- Carries an undriven front wheel on its steering upright.
- Datum: the upright's outer face. The upright is 30 thick there, with a 20 bore straight through.
- The hub runs on two 6204 bearings (20 × 47 × 14, inner ring shoulder 28.6). The inner one starts 13 out from the datum and the outer one ends at 67, with a 26 long spacer between their inner rings.
- The wheel's middle plane is at 41, and the tyre's radius is 206.
- The hub cap is closed at 94.
- Worst jolt, together: 1.5 kN upward and 1 kN sideways at the tread.
- Spray and salt.
- 200 a year.

The sideways force matters most, as it has the whole tyre radius for a lever: 1 kN × 206 mm, plus 1.5 kN × 41 mm, is 268 N m at the upright's face. On a 20 mm shaft that is about 340 MPa. S355 would be at its limit, so I use 42CrMo4, bought quenched and tempered, and zinc-plated after turning.

A 28 collar, 13 long, separates the two seats. It bears on the upright on one side and on the bearing's ring on the other, and stays under that ring's 28.6 shoulder.

Both ends carry M16 × 1.5 threads, 25 long, for lock nuts. Each seat stops 1 mm short of what it carries, so the nut's washer clamps the upright or the bearings and never the step in the shaft. The outer end stops at 91, 3 clear of the cap.

The part in FreeCAD (millimetres):

```python
"""Stub axle. z runs outward along the axle from the robot's middle; the upright's outer face, the brief's datum, is at z = 291."""

import FreeCAD as App
import Part
from FreeCAD import Vector

LEAD_IN = 0.5
HUB_END_X = 358
FRONT_HUB_X = 304
AXLE_END_X = 382
AXLE_D = 20
KINGPIN_X = 276
UPRIGHT_W = 30


def stepped(steps, lead=LEAD_IN):
    """The (radius, z) line of a shaft from z0, d1, z1, d2, z2 ..., with a lead-in on each free corner."""
    zs, radii, line = steps[::2], [d / 2 for d in steps[1::2]], []
    for k, r in enumerate(radii):
        free = [not 0 <= n < len(radii) or r - radii[n] > lead for n in (k - 1, k + 1)]
        line += [(r - lead, zs[k]), (r, zs[k] + lead)] if free[0] else [(r, zs[k])]
        line += [(r, zs[k + 1] - lead), (r - lead, zs[k + 1])] if free[1] else [(r, zs[k + 1])]
    return line


def turn(outside):
    """A turned body from its outer steps."""
    line = [(0, outside[0])] + stepped(outside) + [(0, outside[-1])]
    points = [Vector(r, 0, z) for r, z in line]
    profile = Part.Face(Part.makePolygon(points + points[:1]))
    return profile.revolve(Vector(0, 0, 0), Vector(0, 0, 1), 360)


STUB_AXLE = (KINGPIN_X - 39, 16, KINGPIN_X - UPRIGHT_W / 2 + 1, AXLE_D - 0.03, KINGPIN_X + UPRIGHT_W / 2, 28, FRONT_HUB_X, AXLE_D - 0.01, HUB_END_X - 1, 16, AXLE_END_X)

result = turn(STUB_AXLE)
Part.show(result)
```
